A ball bearing, 42 mm outside and 12 mm wide, locates the output shaft in each knee of a walking frame; it sits 8 mm deep in a plate and stands 4 mm proud. Design the part that keeps it there. The plate has three M3 threads on a 49 mm circle. Gear thrust pushes the bearing into its seat, so the pull outward is at most the frame's own 170 N, when it is laid on its side. Room is short: the walls above and below are 58 mm apart, a gear hub 32 mm across turns on the axis from 1 mm above the bearing's face, and the gear's toothed rim begins 9 mm above it. The housing is greased. Two are needed a year.

A ring that presses on the outer race and lets the gear hub turn inside it does the job. It is turned from 6061, with skirt, recess and bore in one chucking so that they run true, and then drilled in a jig.

The bore is 36 mm, which clears the hub by 2 mm all round and still overlaps the outer race. The recess is 42.2 mm wide, so the bearing itself centres the cap. The skirt is 3.7 mm deep where the bearing stands 4 mm proud. The 0.3 mm gap makes sure that the screws clamp the ring and not the plate.

The outside is 56 mm, 1 mm clear of the walls on each side. Above the bearing the cap is 2.5 mm thick. With 3 mm screw heads that makes 5.5 mm, well short of the gear's teeth. Three screws share 170 N, under 60 N each.

CAD program (CadQuery, mm):

```python
"""Knee bearing cap. z = 0 bears on the outer ring of the 6004, which centres it."""

import math
import cadquery as cq

LEAD_IN = 0.5
CLEAR = {3: 3.4, 4: 4.5, 5: 5.5, 6: 6.6, 8: 9}
BEARING = {6001: (12, 17.1, 28, 8), 6004: (20, 27, 42, 12)}  # bore, over the inner ring, outside, width
NIP = 0.3  # a flange that clamps a bearing's ring stands this far off its plate, whatever the ring's width tolerance
CAP_D, CAP_T, CAP_PCD, CAP_PLAY = 56, 2.5, 49, 0.2  # the cap that holds the 6004, which alone locates the shaft
CAP_HOLES = [(CAP_PCD / 2 * math.cos(a), CAP_PCD / 2 * math.sin(a)) for a in (math.tau * k / 3 for k in range(3))]
BASE_SEAT, BASE_BORE = 8, 36

CAP_SKIRT, CAP_RECESS_D = BEARING[6004][3] - BASE_SEAT - NIP, BEARING[6004][2] + CAP_PLAY
CAP_PROFILE = [(0, -CAP_SKIRT), (CAP_D / 2 - LEAD_IN, -CAP_SKIRT), (CAP_D / 2, LEAD_IN - CAP_SKIRT), (CAP_D / 2, CAP_T - LEAD_IN), (CAP_D / 2 - LEAD_IN, CAP_T), (0, CAP_T)]

cap = (
    cq.Workplane("XZ")
    .polyline(CAP_PROFILE)
    .close()
    .revolve(360, (0, 0, 0), (0, 1, 0))
    .faces("<Z")
    .workplane(origin=(0, 0, -CAP_SKIRT))
    .hole(CAP_RECESS_D, CAP_SKIRT)
    .faces(">Z")
    .workplane(origin=(0, 0, CAP_T))
    .hole(BASE_BORE)
    .faces(">Z")
    .workplane(origin=(0, 0, CAP_T))
    .pushPoints(CAP_HOLES)
    .hole(CLEAR[3])
)

result = cap
```
